Where a blower's lead meets its circuit board, we want a hood that takes any pull on the lead, up to 20 N outwards, so that the solder sees none.

Datum: the motor's axis and the underside of the top plate at its centre; x runs outwards along the lead, depths down. The board's tail is 6.8 mm wide, centred on y = 17.5, and ends at x = 40. Its soldered face is at depth 1.0. Four cores of 1.1 mm leave it as a two-by-two bundle.

The blower's wall is 2 mm thick and curved. On the lead's centreline it lies from x = 34.0 to 36.2. It has an open-topped notch, 9.2 mm wide at its floor, at depth 3.7. Beside the notch a screw boss, of 4.6 mm radius about x = 33.0, y = 26.7, blends into the wall's outside with a 7 mm radius, and the plate's edge follows it. The plate covers the notch from 0.4 mm above the datum to 1.4, your height limit. Epoxy will fill the hood. Fire class V-0; 20,000 a year.

The pull has to end in the blower's wall. Two cheeks pass through the notch under the plate, and each drops a hook 1.5 mm down behind the wall. At 10 N a hook, acting 0.75 mm from its root on a section 0.85 x 1.8 mm, the bending stress is 7.5 / 0.46 ≈ 16.3 MPa, low for PBT-GF30 V0. The epoxy then locks cores and hood together.

The hood is 8.9 mm wide with 0.85 mm walls, so 7.2 mm is left inside for the 6.8 mm tail. It ends at x = 42.7, past the board. Its roof is 1.25 mm above the datum, just below the plate's top, and is cut back to the plate's edge. A slot 2.5 mm wide in the end wall lets the bundle out.

It is injection moulded. The slot and the cheeks' inner ends lean 3°, where the mould's halves shut on each other.

The model, in CadQuery:

```python
"""Lead cover. In the motor's frame: a hood over the solder pads. Its cheeks pass through the casing's notch, under the top plate, and hook behind the wall."""

import math
import cadquery as cq

AXIS = (0, -2.5)
PLATE_T = 1
WALL = 2
DRAFT = 0.5
SHUT_OFF = 3  # lean of the edges from which the moulds' halves shut on each other
SCROLL_BACK, SCROLL_R = -39.7, (115, 37, 42)  # the scroll's arcs from the nose round to the outlet
BOSS_R, BLEND_R = 4.6, 7
BOSSES = [(-37.3, -23.3), (-25, 31.8), (30.5, 34.3), (24.3, -31.5)]
SINK = 0.4
FILM_T = 0.2
BOARD_T = 0.8
TAIL_Y = 17.5
LEAD_ANGLE = 165
COVER_END, COVER_W, COVER_T = 42.7, 8.9, 0.85
COVER_L, COVER_RIM, COVER_SLOT, HOOK = 15, 3.7, 2.5, 1.5
BOARD_FACE = FILM_T + BOARD_T


def in_motor(point):
    """A point of the blower's outline in the motor's frame; the motor hangs from the top plate."""
    x, y = point[0] - AXIS[0], point[1] - AXIS[1]
    a = math.radians(LEAD_ANGLE)
    return x * math.cos(a) + y * math.sin(a), x * math.sin(a) - y * math.cos(a)


def polar(centre, radius, angle):
    return centre[0] + radius * math.cos(angle), centre[1] + radius * math.sin(angle)


SCROLL_C = in_motor((SCROLL_BACK + SCROLL_R[2], AXIS[1]))  # centre of the arc behind the cover
BOSS = in_motor(BOSSES[1])


def cover_room():
    """Room for the board's tail, and the slot where the lead leaves."""
    height = COVER_RIM - BOARD_FACE
    low = COVER_SLOT / 2
    high = low + height * math.tan(math.radians(SHUT_OFF))
    slot = (
        cq.Workplane("YZ", origin=(COVER_END - 2 * COVER_T, TAIL_Y, BOARD_FACE))
        .polyline([(-low, 0), (low, 0), (high, height), (-high, height)])
        .close()
        .extrude(4 * COVER_T)
        .faces("<Z")
        .edges("|X")
        .fillet(COVER_SLOT / 2)
    )
    room = (
        cq.Workplane("XY", origin=(COVER_END - COVER_T - COVER_L / 2, TAIL_Y, -SINK))
        .placeSketch(cq.Sketch().rect(COVER_L, COVER_W - 2 * COVER_T).vertices().fillet(0.4))
        .extrude(SINK + COVER_RIM, taper=-DRAFT)
    )
    return room.union(slot)


def scroll_room(grown, depth, lean=DRAFT):
    """In the motor's frame: what lies within the scroll's arc, above that depth."""
    return (
        cq.Workplane("XY", origin=(*SCROLL_C, -PLATE_T - SINK))
        .circle(SCROLL_R[2] + grown)
        .extrude(PLATE_T + SINK + depth, taper=lean)
    )


def blower_room(grown):
    """The blower's wall by the cover, with the boss that blends into it, down to the plate's underside."""
    wall_r, boss_r, blend_r = SCROLL_R[2] + grown, BOSS_R + grown, BLEND_R - grown
    distance = math.dist(SCROLL_C, BOSS)
    bearing = math.atan2(BOSS[1] - SCROLL_C[1], BOSS[0] - SCROLL_C[0])
    to_blend, to_boss = wall_r + blend_r, boss_r + blend_r
    wall_end = bearing - math.acos((to_blend**2 + distance**2 - to_boss**2) / (2 * to_blend * distance))
    blend = polar(SCROLL_C, to_blend, wall_end)
    boss_start = math.atan2(blend[1] - BOSS[1], blend[0] - BOSS[0])
    return (
        cq.Workplane("XY", origin=(0, 0, -PLATE_T - SINK))
        .moveTo(*SCROLL_C)
        .lineTo(*polar(SCROLL_C, wall_r, 0))
        .threePointArc(polar(SCROLL_C, wall_r, wall_end / 2), polar(SCROLL_C, wall_r, wall_end))
        .threePointArc(
            polar(blend, blend_r, math.pi + (wall_end + boss_start) / 2),
            polar(BOSS, boss_r, boss_start),
        )
        .threePointArc(polar(BOSS, boss_r, (boss_start + bearing) / 2), polar(BOSS, boss_r, bearing))
        .close()
        .extrude(PLATE_T, taper=DRAFT)
    )


def cover_mouth():
    """What lies past the leaning ends of the lead cover's cheeks"""
    return scroll_room(-WALL - HOOK, COVER_RIM, SHUT_OFF)


cover = (
    cq.Workplane("XY", origin=(COVER_END - COVER_L / 2, TAIL_Y, -SINK - COVER_T))
    .placeSketch(cq.Sketch().rect(COVER_L, COVER_W).vertices().fillet(0.4 + COVER_T))
    .extrude(COVER_T + SINK + COVER_RIM, taper=-DRAFT)
    .cut(cover_room())
    .cut(blower_room(0.2))
    .cut(cover_mouth())
)
hooks = (
    cover.faces(">Z")
    .wires()
    .toPending()
    .extrude(HOOK, combine=False)
    .intersect(scroll_room(-WALL, COVER_RIM + HOOK))
)

result = cover.union(hooks)
```
